Your part connects a mower's drive shaft to its track sprocket. Measure outward from the outer face of the shaft's bearing.

The bearing's inner ring is 32 mm across, and the part has to push on that ring alone. A circlip lies against the bearing's outer ring and leaves a free opening of 37 mm. The bearing housing, 47 mm inside, ends at 5 mm.

The shaft is 25 mm in diameter and ends at 34 mm. Its 8 mm wide key reaches from 5 to 30 mm and needs a keyway 3.3 mm deep. A bolted cap, 35 mm across, presses the part home.

The sprocket is a 10 mm plate with its inner face at 24 mm. It has a 40.4 mm centre hole and four M8 screws on a 58 mm circle. It passes on 95 N·m at peak. Grit and water are constant. 600 are needed yearly.

Three diameters do three jobs. A 35 mm nose, 7 mm long, passes through the circlip; its face is chamfered down to 32 mm so that it touches only the inner ring. From there a 40 mm body, starting 2 mm outside the housing, centres the sprocket. A 78 mm flange from 14 to 24 mm gives the sprocket its seat and the M8 screws 10 mm of thread.

The length is 35 mm, 1 mm beyond the shaft's end, so the cap clamps the hub.

The nose is thin over the keyway, little more than 1 mm at the corners, which break through at the chamfered face. That is acceptable because the key's straight flanks begin at 9 mm, where the body is 40 mm thick. Peak torque puts 95 / 0.029 / 4, about 820 N, on each screw, which clamping friction carries.

I turn it from C45. Pilot, seat and bore are cut in one chucking, so that the sprocket runs true; the keyway and tapped holes follow. Last comes zinc plating, since bare C45 would rust in the constant water.

CAD program (CadQuery, mm):

```python
"""Sprocket hub."""

import cadquery as cq

PLATE = 6  # the plate between the frame rail and the bearing housing
THICK_PLATE = 10  # the sprocket
LEAD_IN = 0.5
TRACK_X = 390
SHAFT_BEARING = (25, 47, 12, 32)  # 6005-2RS
RAIL_W = 30
RAIL_X = 273
RAIL_OUT = RAIL_X + RAIL_W / 2
SHAFT_D = 25
KEY_W = 8
KEY_TOP = SHAFT_D / 2 + 3.3
HOUSING_X = RAIL_OUT + PLATE
HOUSING_L = 72
FLANGE_T = 10
HUB_X, HUB_L, HUB_FLANGE, HUB_PILOT, HUB_PCD = HOUSING_X + HOUSING_L - 5, 35, 78, 40, 58
HUB_SEAT = TRACK_X - THICK_PLATE / 2 - HUB_X


def disc(d, low, high):
    return cq.Workplane("XY", origin=(0, 0, low)).circle(d / 2).extrude(high - low)


def keyway(low, high):
    return cq.Workplane("XY", origin=(0, 0, low)).box(KEY_TOP, KEY_W, high - low, centered=(False, True, False))


def make_sprocket_hub():
    nose = disc(SHAFT_BEARING[3] + 3, 0, 7)  # passes through the circlip
    nose = nose.faces("<Z").edges().chamfer(1.5)  # bears on the inner ring only
    pilot = disc(HUB_PILOT, 7, HUB_L).faces(">Z").edges().chamfer(LEAD_IN)
    flange = disc(HUB_FLANGE, HUB_SEAT - FLANGE_T, HUB_SEAT).edges("%CIRCLE").chamfer(LEAD_IN)
    return (
        nose.union(pilot)
        .union(flange)
        .faces(">Z")
        .workplane(origin=(0, 0, HUB_L))
        .hole(SHAFT_D + 0.02)
        .edges(cq.selectors.RadiusNthSelector(0))
        .chamfer(LEAD_IN)
        .cut(keyway(0, HUB_L))
        .faces(">Z")
        .workplane(origin=(0, 0, HUB_L))
        .polarArray(HUB_PCD / 2, 45, 360, 4)
        .hole(8)
    )


result = make_sprocket_hub()
```
